A folding side rail on a hospital trolley swings on a 12 mm shaft, and this part holds the shaft near one of its ends. The shaft turns in a bush 14 mm outside and 6 mm long. Its axis lies 58.5 mm in front of an upright steel plate, 44 mm above the hinge's lower pivot; the plate reaches from 10 mm below that pivot to 96 mm above it. Other ears on the same plate carry the shaft too, and all their bores must line up. When someone pushes the raised rail outward with 500 N, the shaft pulls on this part with 2.6 kN, outward and up at 65 degrees. It is wiped down daily. The yearly need is 800.

The shaft hangs 58.5 mm out from a steel plate, so this is a short bracket welded on by its edge. It is cut by laser from 6 mm S235, as thick as the bush is long, and painted with the hinge.

Most of the 2.6 kN acts upward: 2.36 kN × 58.5 mm = 138 N·m at the weld. The edge there is 66 mm high, from 22 to 88 mm above the lower pivot. The outward part, 1.1 kN, acts 11 mm below the edge's middle and adds 12 N·m. The 150 N·m give 34 MPa and the direct pull 3 MPa, together about 37 MPa, far below the 235 MPa at which the steel yields. Toward the shaft the moment fades, and the ear tapers to 32 mm with rounded corners, which are kinder to hands and cloths. In front of the bore 9 mm of metal remains.

The bush presses on the shaft with 2,600 / (12 × 6) = 36 MPa, moderate for a hinge that seldom turns.

Welding pulls plates out of line. The 14 mm bore is therefore finished afterwards, in one pass with those of the other ears.

The part in FreeCAD (millimetres):

```python
"""Outer ear."""

import FreeCAD as App
import Part
from FreeCAD import Vector

PLATE = 6
THICK_PLATE = 8
PIN_BUSH = 14
LINK_Y = 188
BUSH_FLANGE = 1
FLANGE_PLAY = 0.5
BACK_PLAY = 1.5
SLEEVE_L = BACK_PLAY + THICK_PLATE + BUSH_FLANGE + FLANGE_PLAY
CHEEK_Y = LINK_Y - BACK_PLAY + SLEEVE_L
SILL_W = 25
SILL_Y = CHEEK_Y + THICK_PLATE
HINGE_Y = 335
ARM_GAP = 44
SHAFT_AT = Vector(0, ARM_GAP, 0)
SEAT_W = 40
HINGE_FACE = SILL_Y + SILL_W + SEAT_W + PLATE - HINGE_Y

corners = [(HINGE_FACE, 22), (16, ARM_GAP - 16), (16, ARM_GAP + 16), (HINGE_FACE, 88)]
outline = Part.makePolygon([Vector(x, y, 0) for x, y in corners + corners[:1]])
p = Part.Face(outline).extrude(Vector(0, 0, PLATE))

# Upright edges at the shaft end
ends = [e for e in p.Edges
        if abs(e.CenterOfMass.x - 16) < 1e-4 and abs(e.CenterOfMass.z - PLATE / 2) < 1e-4]
p = p.makeFillet(14, ends)

p = p.cut(Part.makeCylinder(PIN_BUSH / 2, PLATE, SHAFT_AT))

result = p
Part.show(result)
```
